- Carries a lure's arm round a fixed hub, at up to 50 rpm both ways.
- Datum: the hub's axis and the top of its greased thrust rail.
- Rail: radius 34 to 35.6 mm. Journal under it: 72 mm across, down to −3 mm.
- Pinion: nylon, 20 teeth, module 1, 20° pressure angle, axis 20 mm from the hub's, from 0.7 to 5.7 mm. Ratio 3:1, backlash about 0.2 mm.
- Retaining flange above: underside at 5.9 mm, out to 34 mm radius, on a wall of 28.1 mm radius.
- Arm: root 14 mm wide, top face at 0, starting at 39 mm radius. Its two 2.6 mm screws, at 43.5 and 51.5 mm, come from below and reach 5.5 mm.
- Cover ribs at 7.8 mm; tray ribs at −6.5 mm.
- Torque to 0.135 N m; the lure, 126 mm out, may be pulled up with 6.4 N.
- Make 30,000 a year.

Three to one from 20 teeth means 60 internal teeth. Acetal runs well on the nylon pinion and on the greased rail. The tooth load is only 0.135 / 0.030 = 4.5 N. The teeth stop 0.85 mm inside the pitch circle, so their tips, 58.3 mm across, clear the hub's wall by 1 mm. Their lower ends are chamfered to slip over the pinion.

A skirt with 0.3 mm radial play runs round the journal and hides the rail from hair. The top at 5.5 mm leaves 0.4 mm under the flange. One mould core forms teeth, thrust face and skirt bore, so they run true to each other.

The arm's lug is a 1.8 mm web with three ribs and two bosses, reaching 56 mm out. Lips 14.3 mm apart clock the arm, so the screws needn't. Three gate pads, 120° apart and outside the flange, fill the ring evenly and keep it round; one feeds the lug, which keeps a weld line out of it.

The part in build123d (millimetres):

```python
"""Ring gear. z = 0 is the floor under the toy; the top of the thrust rail, the brief's datum, lies at z = 28.5."""

from math import acos, cos, degrees, pi, radians, sin, tan
from build123d import *

THIN = 1.6  # the hub's retaining flange
RIB = 1.0  # at the tip
DRAFT = 1
FINE_DRAFT = 0.6
PLAY = 0.3  # between mouldings that run on each other
FIT = 0.15  # on each side of the arm, between the lips
LEAD_IN = 0.4
BLEND = 0.5  # chamfer on the ring's outer top edge
PILOT_D = 2.1
BOSS_D = 5.5
LIP_Z = 36.3  # the lower edge of the cover's ribs
MODULE, PRESSURE_ANGLE, BACKLASH = 1, 20, 0.2
RING_TEETH = 60
DECK_R = 36
RAIL_Z = 28.5
HUB_TOP = LIP_Z - PLAY
BAND_R, RING_R, RING_SKIRT_Z, RING_WEB = 34, 38, 25.7, 1.8
END_PLAY = 0.4
RING_TOP = HUB_TOP - THIN - END_PLAY
GATE_PADS, GATE_PAD_W, GATE_PAD_R = (0, 120, 240), 2, 37  # the ring is gated on three pads, outside the hub's flange
LUG_END, LUG_RIB, LUG_LIP = 56, 1.2, 1.3
ARM_SCREWS = [(43.5, 0), (51.5, 0)]
ARM_TOP = RAIL_Z
ARM_START = 39
ARM_ROOT_W = 14
UP = (Align.CENTER, Align.CENTER, Align.MIN)
CENTRE = [(0, 0)]


def polar(r, angles):
    return [(r * cos(radians(a)), r * sin(radians(a))) for a in angles]


def lean(height, draft=DRAFT):
    """How far a drafted face leans over its height."""
    return abs(height) * tan(radians(draft))


def cones(places, d, tip_z, root_z, draft=DRAFT, mode=Mode.ADD):
    """Bosses or cored holes: d across at the tip, and wider toward the root."""
    height = abs(tip_z - root_z)
    radii = (d / 2, d / 2 + lean(height, draft))
    with Locations(*[(x, y, min(tip_z, root_z)) for x, y in places]):
        if draft:
            Cone(*(radii if tip_z < root_z else radii[::-1]), height, align=UP, mode=mode)
        else:
            Cylinder(d / 2, height, align=UP, mode=mode)


def pilots(places, mouth_z, end_z, d=PILOT_D):
    """Drafted holes for tapping screws, with a lead-in; d holds half way down."""
    cones(places, d - lean(end_z - mouth_z, FINE_DRAFT), end_z, mouth_z, FINE_DRAFT, Mode.SUBTRACT)
    lead_ins(places, d, mouth_z, 1 if end_z > mouth_z else -1)


def lead_ins(places, d, mouth_z, way, size=LEAD_IN):
    """Chamfers at the mouths of holes that run up (way 1) or down (-1)."""
    cones(places, d - size, mouth_z + way * 1.5 * size, mouth_z, 45, Mode.SUBTRACT)


def blocks(places, x_size, y_size, tip_z, root_z, corner=0, draft=DRAFT, mode=Mode.ADD):
    """Pads or cored pockets: their sizes hold at the tip, and grow toward the root."""
    grow = lean(tip_z - root_z, draft)
    for x, y in places:
        with BuildSketch(Plane((x, y, root_z), x_dir=(1, 0, 0), z_dir=(0, 0, tip_z - root_z))) as root:
            if corner:
                RectangleRounded(x_size + 2 * grow, y_size + 2 * grow, corner + grow)
            else:
                Rectangle(x_size + 2 * grow, y_size + 2 * grow)
        extrude(root.sketch, amount=abs(tip_z - root_z), taper=draft, mode=mode)


def webs(lines, tip_z, root_z, tip=RIB, draft=DRAFT, mode=Mode.ADD):
    """Straight ribs, each from one point to another."""
    root = tip + 2 * lean(tip_z - root_z, draft)
    with BuildPart(mode=Mode.PRIVATE) as fan:
        for start, end in lines:
            way = Vector(end) - Vector(start)
            with BuildSketch(Plane(start, x_dir=way.rotate(Axis.Z, 90), z_dir=way)):
                polygon((-tip / 2, tip_z), (tip / 2, tip_z), (root / 2, root_z), (-root / 2, root_z))
            extrude(amount=way.length, dir=way)
    add(fan.part, mode=mode)


def ribs(spans, tip_z, root_z, tip=RIB, draft=DRAFT, mode=Mode.ADD):
    """Radial ribs, each given by its angle and its first and last radius."""
    webs([polar(r0, [angle]) + polar(r1, [angle]) for angle, r0, r1 in spans], tip_z, root_z, tip, draft, mode)


def polygon(*points, mode=Mode.ADD):
    """A face through the points, whichever way round they run."""
    area = sum(a[0] * b[1] - b[0] * a[1] for a, b in zip(points, points[1:] + points[:1]))
    Polygon(*(points if area > 0 else points[::-1]), align=None, mode=mode)


def turned(*points, arc=360, start=0, mode=Mode.ADD):
    """A ring, or a part of one, whose section runs through the points (radius, z)."""
    with BuildSketch(Plane.XZ) as section:
        polygon(*points)
    revolve(Rot(0, 0, start) * section.sketch, Axis.Z, arc, mode=mode)


def gear_outline(teeth, addendum, dedendum, thickness):
    """Involute teeth, the first on +x; thickness is a tooth's on the pitch circle."""
    pitch_r, pressure = MODULE * teeth / 2, radians(PRESSURE_ANGLE)
    base_r, tip_r, root_r = pitch_r * cos(pressure), pitch_r + addendum * MODULE, pitch_r - dedendum * MODULE
    start_r = max(base_r, root_r)

    def flank(r, tooth, side):
        roll = acos(min(base_r / r, 1))
        half = thickness / (2 * pitch_r) + tan(pressure) - pressure - tan(roll) + roll
        return polar(r, [360 * tooth / teeth + side * degrees(half)])[0]

    with BuildSketch(mode=Mode.PRIVATE) as outline:
        with BuildLine():
            for k in range(teeth):
                for side in (-1, 1):
                    ThreePointArc(*(flank(r, k, side) for r in (start_r, pitch_r, tip_r)))
                    if root_r < start_r:
                        Line(flank(root_r, k, side), flank(start_r, k, side))
                Line(flank(tip_r, k, -1), flank(tip_r, k, 1))
                Line(flank(root_r, k, 1), flank(root_r, k + 1, -1))
        make_face()
    return outline.sketch


journal_r, web_top = DECK_R + PLAY, RAIL_Z + RING_WEB
lug_w = ARM_ROOT_W + 2 * FIT + 2 * RIB
with BuildPart() as ring:
    turned((0, RAIL_Z), (journal_r, RAIL_Z), (journal_r, RING_SKIRT_Z + LEAD_IN), (journal_r + LEAD_IN, RING_SKIRT_Z), (RING_R, RING_SKIRT_Z),
           (RING_R, web_top - BLEND), (RING_R - BLEND, web_top), (BAND_R + lean(RING_TOP - web_top), web_top), (BAND_R, RING_TOP), (0, RING_TOP))
    gaps = gear_outline(RING_TEETH, 1.25, 0.85, (pi * MODULE + BACKLASH) / 2)
    extrude(Plane.XY.offset(RAIL_Z) * gaps, amount=RING_TOP - RAIL_Z, dir=(0, 0, 1), mode=Mode.SUBTRACT)
    cones(CENTRE, MODULE * (RING_TEETH - 2), RAIL_Z + 0.6, RAIL_Z, 60, Mode.SUBTRACT)
    # The lug: two bosses and three ribs on a web, and lips that clock the arm
    with BuildSketch(Plane.XY.offset(ARM_TOP)):
        with Locations((LUG_END / 2, 0)):
            RectangleRounded(LUG_END, lug_w, 1)
        Circle(RING_R - 1, mode=Mode.SUBTRACT)
    extrude(amount=RING_WEB)
    lips = [((ARM_START + LUG_END) / 2, side * (lug_w - RIB) / 2) for side in (1, -1)]
    blocks(lips, LUG_END - ARM_START - 2, RIB, ARM_TOP - LUG_LIP, ARM_TOP, draft=0)
    cones(ARM_SCREWS, BOSS_D, RING_TOP, web_top)
    webs([((BAND_R - 1.5, y), (ARM_SCREWS[1][0], y)) for y in (0, ARM_ROOT_W / 2 - 1, 1 - ARM_ROOT_W / 2)], RING_TOP - 1, web_top, LUG_RIB)
    pilots(ARM_SCREWS, ARM_TOP, RING_TOP)
    with BuildPart():
        turned((BAND_R - 1, web_top), (GATE_PAD_R + lean(RING_TOP - web_top), web_top), (GATE_PAD_R, RING_TOP), (BAND_R - 1, RING_TOP))
        ribs([(a, BAND_R / 2, RING_R) for a in GATE_PADS], RING_TOP, web_top, GATE_PAD_W, mode=Mode.INTERSECT)

result = ring.part
```
